Needed 150 times a year, this is the rear cover of a life-size robot figure, joined to the front half at y = 0 from 22 to 1,236 mm above the floor. Staff must take a battery of 181 x 77 x 167 mm out through it at about 415 mm, and reach in by hand at about 1,055 mm. The lower cover plate, 232 x 264 mm, has M4 screws on 216 x 140 mm; it is centred at 415 mm, 196 mm behind the middle, leaning 13°. The upper one, 168 x 164 mm, has them on 120 x 148 mm, upright at 1,055 mm and 82 mm behind. A 22 mm stop button with a 60 mm disc, 0.8 mm thick, under its collar sits at 700 mm, 140 mm behind, leaning 16°; it takes panels up to 5 mm and is hit with 60 N. An M14 sensor looks back at 160 mm. Two anchors inside, at x = ±207 and y = 96, turned 10°, use 3 mm dowels 25 mm to each side, 160 mm up.

The cover is vacuum formed from 6 mm ABS to a nominal 4 mm, with 3° of draft on its flanks, then routed and drilled in a jig. Each cover plate and the button gets a flat seat in the curved back, since a flat plate on a curve would gape.

The lower opening is 200 x 230 mm, which gives the battery's 181 mm side 19 mm of play. The upper one, 148 x 130 mm, passes a hand. Both have 12 mm corners, so that cracks don't start there. Screw holes are 5 mm, for M4 inserts, because 4 mm of ABS holds no lasting thread; the lower ones keep 5.5 mm of wall to the opening. The stop button's hole is 22.5 mm. It clamps wall and disc together, 4 + 0.8 = 4.8 mm, which is only 0.2 mm under its 5 mm limit, and forming varies by more than that. Where the wall there comes out over 4.2 mm, it must be spot-faced to 4 mm from inside, 32 mm across, before the button goes in. Dowel holes go only 1.8 mm deep and don't show outside.

The model, in FreeCAD:

```python
"""Body back."""

import math

import FreeCAD as App
import Part
from FreeCAD import Vector

WALL = 4
SEAM = 0.09  # half the cement line between front and back
DRAFT = 3  # of the flanks on their raised tools
FLANK = 10  # the forearms run back into the skirt at this draft
HOLLOW_R = 8  # between arms and trunk
TOOL_PAST = 18  # forming tools stand this far past the trim line
SKIN_TOLERANCE = 0.02  # to which the body's halves are modelled; forming holds 0.5, and a finer skin is slow to mesh
HEM, COLLAR_TOP, NECK_R = 22, 1236, 57
TRUNK = [
    (0, 226, 226, 256, 2.25, 3), (HEM, 237, 236, 262, 2.25, 3), (70, 250, 246, 267, 2.2, 3), (160, 254, 249, 263, 2.2, 3),
    (210, 252, 247, 256, 2.2, 3), (267, 248, 243, 246, 2.2, 3), (450, 226, 217, 210, 2.15, 2.8), (600, 195, 181, 172, 2.15, 2.7), (730, 162, 146, 135, 2.15, 2.5),
    (820, 138, 124, 110, 2.2, 2.3), (885, 126, 108, 98, 2.4, 2.4), (930, 130, 114, 98, 2.4, 2.5), (1000, 141, 128, 102, 2.4, 2.6),
    (1050, 148, 127, 104, 2.5, 2.6), (1090, 152, 118, 103, 2.7, 2.7), (1150, 157, 92, 92, 2.9, 2.8), (1180, 160, 72, 74, 2.8, 2.8),
    (1196, 150, 61, 63, 2.4, 2.4), (1203, 116, 59, 60, 2.1, 2.1), (1211, 72, 58, 58, 2.1, 2.1), (1220, NECK_R, NECK_R, NECK_R, 2.1, 2.1),
    (1270, NECK_R, NECK_R, NECK_R, 2.1, 2.1)]
ARM = [
    (612, 0, 10, 160, 0), (634, 12, 38, 190, 0), (660, 34, 50, 193, 0), (700, 66, 55, 177, 10), (745, 100, 56, 154, 22),
    (800, 136, 56, 112, 30), (852, 168, 55, 70, 42), (910, 173, 53, 56, 50), (1020, 175, 52, 56, 56), (1110, 180, 55, 58, 58),
    (1158, 175, 52, 53, 53), (1181, 163, 44, 38, 38), (1193, 136, 32, 14, 14)]
STATIONS = [(0, 12), (110, 24), (220, 13), (560, 13), (600, 7), (1060, 8), (1130, 9), (1180, 5), (1197, 1.6), (1209, 1.8), (1222, 3), (1270, 8)]  # z, step to the next section
PANEL_SEAT = (415, 196, 13, 148, 164)
STOP_SEAT = (700, 140, 16, 56, 52)  # low enough that a slap on the button doesn't rock the figure
VENT_SEAT = (1055, 82, 0, 110, 100)
SLEEVE = [(149, 1260), (153, 1075), (154, 1044), (182, 1044), (330, 1044), (330, 1260)]
EDGE_RISE = (5, 13)


def between(rows, z):
    """The sizes at height z, on smooth curves through the rows that never overshoot them."""
    k = min(max(sum(r[0] <= z for r in rows) - 1, 0), len(rows) - 2)
    rate = lambda i, c: (rows[i + 1][c] - rows[i][c]) / (rows[i + 1][0] - rows[i][0])

    def slope(i, c):
        p, q = rate(max(i - 1, 0), c), rate(min(i, len(rows) - 2), c)
        return 2 * p * q / (p + q) if p * q > 0 else 0

    h = rows[k + 1][0] - rows[k][0]
    t = min((z - rows[k][0]) / h, 1)
    return [(1 + 2 * t) * (1 - t) ** 2 * rows[k][c] + t * (1 - t) ** 2 * h * slope(k, c) + t * t * (3 - 2 * t) * rows[k + 1][c] + t * t * (t - 1) * h * slope(k + 1, c) for c in range(1, len(rows[0]))]


def tan(degrees):
    return math.tan(math.radians(degrees))


def eased(points):
    """Blends the corners of a run of points."""
    return [points[0], *((a + b * 2 + c) * 0.25 for a, b, c in zip(points, points[1:], points[2:])), points[-1]]


def finer(points):
    return eased([q for a, b in zip(points, points[1:]) for q in (a, (a + b) * 0.5)] + [points[-1]])


def both_ways(rows, how):
    return list(zip(*(how(column) for column in zip(*(how(row) for row in rows)))))


def trunk_at(z):
    """The trunk's half width at z, and its depth as a function of x."""
    half, _, deep, _, full = between(TRUNK, z)
    return half, lambda x: deep * max(1 - (x / half) ** full, 0) ** (1 / full)


def figure_at(z):
    """The figure's half width at z, and its depth as a function of x: trunk and arms, less the flat seats."""
    half, trunk = trunk_at(z)
    edge, arm = half, lambda x: 0
    if ARM[0][0] < z < ARM[-1][0]:
        mid, wide, fore, aft = between(ARM, z)
        edge = max(half, mid + wide + max(fore - wide, 0) * tan(FLANK))
        if edge > half:
            wide = edge - mid
        arm = lambda x: aft - min(aft, wide) * (1 - math.sqrt(max(1 - ((x - mid) / wide) ** 2, 0))) - max(abs(x - mid) - wide, 0) / tan(FLANK)
    seats = lambda x: [deep - (z - at) * tan(lean) + 0.7 * math.hypot(max(x - w, 0), max(abs(z - at) - h, 0)) for at, deep, lean, w, h in (PANEL_SEAT, STOP_SEAT, VENT_SEAT)]
    return edge, lambda x: max(min(trunk(x), *seats(x)), arm(x), 0)


def filled(line):
    """The line (x, depth) with its hollows filled as by a rolling ball."""
    xs = [x for x, _ in line]
    reach = [[(k, math.sqrt(HOLLOW_R ** 2 - (at - x) ** 2)) for k, at in enumerate(xs) if abs(at - x) < HOLLOW_R] for x in xs]
    centres = [max(line[k][1] + h for k, h in near) for near in reach]
    return [(x, min(centres[k] - h for k, h in near) if x < xs[-1] - 3 * HOLLOW_R else deep) for (x, deep), near in zip(line, reach)]


def section_at(z, count=30):
    """Points round the back of the figure at z."""
    edge, depth = figure_at(z)
    line = filled([(x, depth(x)) for x in (edge * math.sin(math.pi * k / 600) for k in range(300))]) + [(edge, 0)]
    run, points = [0], []
    for a, b in zip(line, line[1:]):
        run.append(run[-1] + math.dist(a, b))
    for k in range(count):
        s = run[-1] * k / count
        i = sum(r <= s for r in run) - 1
        x, deep = (a + (b - a) * (s - run[i]) / (run[i + 1] - run[i]) for a, b in zip(line[i], line[i + 1]))
        points.append(Vector(x * (1 - tan(DRAFT) * deep / edge), deep, z))
    points.append(Vector(edge, 0, z))
    return [Vector(-p.x, p.y, z) for p in points[:0:-1]] + points


def sections():
    """The figure's sections from hem to neck, blended, and carried on past the parting for the forming tool."""
    heights = [STATIONS[0][0]]
    while heights[-1] < COLLAR_TOP + 16:
        heights.append(heights[-1] + between(STATIONS, heights[-1])[0])
    rows = zip(*(eased(eased(column)) for column in zip(*(eased(section_at(z)) for z in heights))))
    past = lambda p, q: [p + Vector(math.copysign(k * tan(2 * DRAFT), p.x), -k, 0) for k in ((p - q).Length, 15, 26)]
    return [[*past(r[0], r[1])[::-1], *r, *past(r[-1], r[-2])] for r in rows]


def lifted(rows, height):
    """The rows moved outward, square to their surface, by height(point)."""
    near = lambda run, k: (run[max(k - 1, 0)], run[min(k + 1, len(run) - 1)])
    out = []
    for i, row in enumerate(rows):
        below, above = near(rows, i)
        out.append([p - (near(row, j)[1] - near(row, j)[0]).cross(above[j] - below[j]).normalize() * height(p) for j, p in enumerate(row)])
    return out


def skin(rows, grow=0.0, floor=-32):
    """The loft through the rows, grown or shrunk all over, and closed by a floor at that depth from the parting."""
    first, *rows, last = lifted(rows, lambda p: grow)
    level = lambda end, row, how: [Vector(p.x, p.y, sum(how(q.z for q in r) for r in (end, row)) / 2) for p in end]
    run_in = lambda end, row: [[a + (b - a) * (k / 9) for a, b in zip(end, row)] for k in range(9)]  # keeps the loft's ends straight
    wires = []
    for points in [*run_in(level(first, rows[0], min), rows[0]), *rows, *run_in(level(last, rows[-1], max), rows[-1])[::-1]]:
        corners = [points[-1], *(Vector(p.x, floor, p.z) for p in (points[-1], points[0])), points[0]]
        knots = [float(k) for k in range(len(points) - 2)]
        curve = Part.BSplineCurve()
        curve.buildFromPolesMultsKnots(points, [4] + [1] * (len(knots) - 2) + [4], knots, False, 3)
        wires.append(Part.Wire([curve.toShape(), *(Part.makeLine(a, b) for a, b in zip(corners, corners[1:]))]))
    return Part.makeLoft(wires, True, False, False, 8)


def rise(outline, high, edge, sunk=6):
    """The height of a relief at a point: it climbs from the outline and rounds over within the edge's width."""
    ring = [complex(*p) for p in outline]
    for _ in range(2):
        ring = [q for a, b in zip(ring, ring[1:] + ring[:1]) for q in (a * 0.75 + b * 0.25, a * 0.25 + b * 0.75)]
    sides = list(zip(ring, ring[1:] + ring[:1]))
    phase = lambda c: math.atan2(c.imag, c.real)

    def height(p):
        q = complex(p.x, p.z)
        within = abs(sum(phase((b - q) / (a - q + 1e-9)) for a, b in sides)) > math.pi
        far = min(abs(q - a - (b - a) * min(max(((q - a) / (b - a)).real, 0), 1)) for a, b in sides)
        return max(high * (1 - max(1 - (far if within else -far) / edge, 0) ** 2), -sunk)

    return height


def patch(rows, outline):
    """The figure's rows under an outline, twice as fine."""
    xs, zs = zip(*outline)
    rows = [r for r in rows if min(zs) - 24 < r[0].z < min(max(zs) + 24, 1204)]
    span = [j for r in rows for j, p in enumerate(r) if min(xs) - 12 < p.x < max(xs) + 12]
    return both_ways([r[min(span):max(span) + 1] for r in rows], finer)


def sleeves(rows):
    left = lifted(patch(rows, SLEEVE), rise(SLEEVE, *EDGE_RISE))
    return left, [[Vector(-p.x, p.y, p.z) for p in r[::-1]] for r in left]


def slab(low, high, start=SEAM):
    """The room on one side of the parting, between two heights."""
    return Part.makeBox(800, 400, high - low, Vector(-400, start, low))


def figure(trunk, arms, grow=0.0, start=SEAM, over=0):
    """One half of the figure as a solid: trunk and arms, with sleeves in relief."""
    half = trunk
    for rows in arms:
        sleeve = skin(rows, grow).common(slab(0, COLLAR_TOP, -TOOL_PAST - 4))
        half = half.fuse(sleeve).removeSplitter()
    return half.common(slab(HEM - over, COLLAR_TOP + over, start))


def seat(z, deep, lean, *_):
    """The plane of a flat seat: z points out of the figure, y up along it."""
    return App.Placement(Vector(0, deep, z), App.Rotation(Vector(-1, 0, 0), Vector(0, 0, 1), Vector(0, 1, tan(lean)), "ZXY"))


def on_skin(trunk, start, way):
    """Where a line from inside the figure meets its skin."""
    inside = trunk.common(Part.makeLine(start, start + way * 400))
    return max((v.Point for v in inside.Vertexes), key=lambda p: p.dot(way))


def grid(dx, dy):
    return [(i * dx / 2, j * dy / 2) for j in (-1, 1) for i in (-1, 1)]


def drill(at, way, d, length):
    """A cylinder with its middle at a point."""
    return Part.makeCylinder(d / 2, length, at - way * (length / 2), way)


ON_BACK = seat(*PANEL_SEAT)
ON_HIPS = seat(*STOP_SEAT)
ON_BLADES = seat(*VENT_SEAT)
RANGER_HOLE = 14.5
REAR_RANGER_Z, STOP_HOLE = 160, 22.5  # the button's hole is that of IEC 60947-5-1
HATCHES, HATCH_R = [(ON_BACK, (200, 230)), (ON_BLADES, (148, 130))], 12  # the battery passes the lower one, a hand the upper one
PANEL_SCREWS, VENT_PANEL_SCREWS, INSERT_HOLE = grid(216, 140), grid(120, 148), 5
HATCH_SCREWS = [(ON_BACK, PANEL_SCREWS), (ON_BLADES, VENT_PANEL_SCREWS)]
DOWEL_HOLE = 3.1
DOWEL_IN_WALL = 1.8
ANCHORS = [(207, 96, 10), (-207, 96, 170)]  # x and y of each stud, and the way to the wall
ANCHOR_Z = 155
ANCHOR_T = 10
ANCHOR_IN = -14
ANCHOR_PINS = (-25, 25)


def pin_holes(trunk):
    """Blind holes in the skirt's inside, which place the anchors."""
    pins = []
    for x, y, turn in ANCHORS:
        plane = App.Placement(Vector(x, y, ANCHOR_Z), App.Rotation(Vector(0, 0, 1), turn))
        way = plane.Rotation.multVec(Vector(1, 0, 0))
        for aside in ANCHOR_PINS:
            at = on_skin(trunk, plane.multVec(Vector(ANCHOR_IN, aside, ANCHOR_T / 2)), way)
            pins.append(drill(at, way, DOWEL_HOLE, 2 * DOWEL_IN_WALL))
    return pins


def hatch_opening(plane, size):
    wide, high = size
    box = Part.makeBox(wide, 300, high, Vector(-wide / 2, 0, plane.Base.z - high / 2))
    return box.makeFillet(HATCH_R, [e for e in box.Edges if e.BoundBox.YLength > 1])


def back_holes(trunk):
    """Point, direction and diameter of each hole in the back."""
    out = lambda plane: plane.Rotation.multVec(Vector(0, 0, 1))
    holes = [(plane.multVec(Vector(x, y, 0)), out(plane), INSERT_HOLE) for plane, spots in HATCH_SCREWS for x, y in spots]
    ranger = on_skin(trunk, Vector(0, 0, REAR_RANGER_Z), Vector(0, 1, 0))
    face = max(trunk.Faces, key=lambda f: f.Area)
    holes.append((ranger, face.normalAt(*face.Surface.parameter(ranger)), RANGER_HOLE))
    holes.append((ON_HIPS.Base, out(ON_HIPS), STOP_HOLE))
    return holes


rows = sections()
arms = sleeves(rows)
outer, inner = skin(rows), skin(rows, -WALL)
outside = figure(outer, arms)
room = figure(inner, arms, -WALL, -TOOL_PAST, 12)  # carried on past hem, collar and parting: the shape of the forming tool

back = outside.cut(room)
back = back.cut([hatch_opening(*hatch) for hatch in HATCHES])  # service openings
back = back.cut([*pin_holes(inner), *(drill(at, way, d, 6 * WALL) for at, way, d in back_holes(outer))])

for face in back.Faces:
    if isinstance(face.Surface, Part.BSplineSurface):
        face.limitTolerance(SKIN_TOLERANCE)

result = back
Part.show(result)
```
